This is the driven belt wheel that tilts a walking robot's foot sideways. Positions run backward from the face of the axle's rear bearing flange.

- Axle: 7.94 mm in diameter, ending at 17.2 mm, with a 3 mm cross hole at 14.2 mm.
- Belt: 3 mm round-tooth pitch, 9 mm wide, centred at 6.2 mm.
- The pinion has 16 teeth, and the joint needs a ratio of 2.5. The pinion's flange stops the belt at the rear; this wheel must stop it at the front.
- The drive's case crosses behind the wheel at 18.7 mm.
- The foot plate's top lies 20 mm below the axle, with a window for the belt.
- Torque: 3.5 N m working, 5.75 N m at stall, both ways.
- Quantity: 4 a year.

Forty teeth give the ratio of 2.5. Their tips lie on 37.4 mm, and the single front flange is 39.6 mm across, so its radius of 19.8 mm just clears the foot plate.

The flange is 1 mm thick and the toothed face 10 mm wide. With 0.2 mm of running clearance at the bearing, the belt's centre comes to 6.2 mm.

Torque passes through a 3 mm pin in a hub 15 mm across and 6 mm long. With a pin 14 mm long, each side of the hub takes 5.75 / 0.011 = 523 N on 3 x 3 mm at stall, or 58 MPa, well within aluminium 6061-T6. The hub ends flush with the axle, 1.5 mm before the drive's case.

The wheel is turned and reamed to 8 mm, toothed on a CNC mill while a stub in front of the flange still holds it, then faced and cross-drilled. A form cutter run along the grooves would cut into the flange. So a 1.5 mm end mill with 12 mm of reach follows their outline from the hub's end, 10 mm deep; it fits the 0.9 mm radius of their bottoms. For four a year this needs no gear-cutting tool.

CAD program (CadQuery, mm):

```python
"""Ankle roll wheel. Its front face lies on z = 0, 0.2 mm behind the bearing flange from which the brief counts; z runs backward."""

import math
import cadquery as cq

LEAD = 0.3
STOUT_AXLE, STOUT_PIN = 8, 3  # where torque passes: at stall the pin presses the axle's hole with up to 180 MPa
BELT_PITCH, BELT_W = 3, 9  # for the joints that carry the robot's weight
BELT_LAND = 0.38
GROOVE_R, GROOVE_DEPTH, GROOVE_FLARE = 0.9, 1.25, 15  # GT3 groove as a round bottom and straight flanks
FACE = BELT_W + 1
RIM = 1
WHEEL_HUB = (15, 6)
ROLL_TEETH = 40


def polar(r, angle, centre=(0, 0)):
    return centre[0] + r * math.cos(math.radians(angle)), centre[1] + r * math.sin(math.radians(angle))


def pitch_radius(teeth):
    return teeth * BELT_PITCH / (2 * math.pi)


tips = round(2 * (pitch_radius(ROLL_TEETH) - BELT_LAND), 2)
rim_r = round(tips + 2.2, 1) / 2
hub_r = WHEEL_HUB[0] / 2
bore_r = STOUT_AXLE / 2
length = RIM + FACE + WHEEL_HUB[1]

# The turned wheel, with its outer edges broken and a lead-in at each end of the bore
wheel = (
    cq.Workplane("XZ")
    .polyline(
        [
            (bore_r + LEAD, 0),
            (rim_r - LEAD, 0),
            (rim_r, LEAD),
            (rim_r, RIM - LEAD),
            (rim_r - LEAD, RIM),
            (tips / 2, RIM),
            (tips / 2, RIM + FACE),
            (hub_r, RIM + FACE),
            (hub_r, length - LEAD),
            (hub_r - LEAD, length),
            (bore_r + LEAD, length),
            (bore_r, length - LEAD),
            (bore_r, LEAD),
        ]
    )
    .close()
    .revolve(360, (0, 0, 0), (0, 1, 0))
)

# Belt grooves, each drawn from the centre of its round bottom
bottom = tips / 2 - GROOVE_DEPTH + GROOVE_R
flare_r = GROOVE_R + polar(1, GROOVE_FLARE)[1]
groove = (
    cq.Workplane("XY", origin=(0, 0, RIM))
    .moveTo(*polar(GROOVE_R, -90 - GROOVE_FLARE))
    .threePointArc((-GROOVE_R, 0), polar(GROOVE_R, 90 + GROOVE_FLARE))
    .lineTo(*polar(flare_r, 90 + GROOVE_FLARE, (1, 0)))
    .lineTo(*polar(flare_r, -90 - GROOVE_FLARE, (1, 0)))
    .close()
    .extrude(FACE)
    .val()
)
grooves = cq.Workplane("XY").polarArray(bottom, 0, 360, ROLL_TEETH).eachpoint(lambda loc: groove.moved(loc))

# Pin hole across the hub
pin_hole = (
    cq.Workplane("YZ", origin=(0, 0, length - WHEEL_HUB[1] / 2))
    .circle(STOUT_PIN / 2)
    .extrude(WHEEL_HUB[0], both=True)
)

result = wheel.cut(grooves).cut(pin_hole)
```
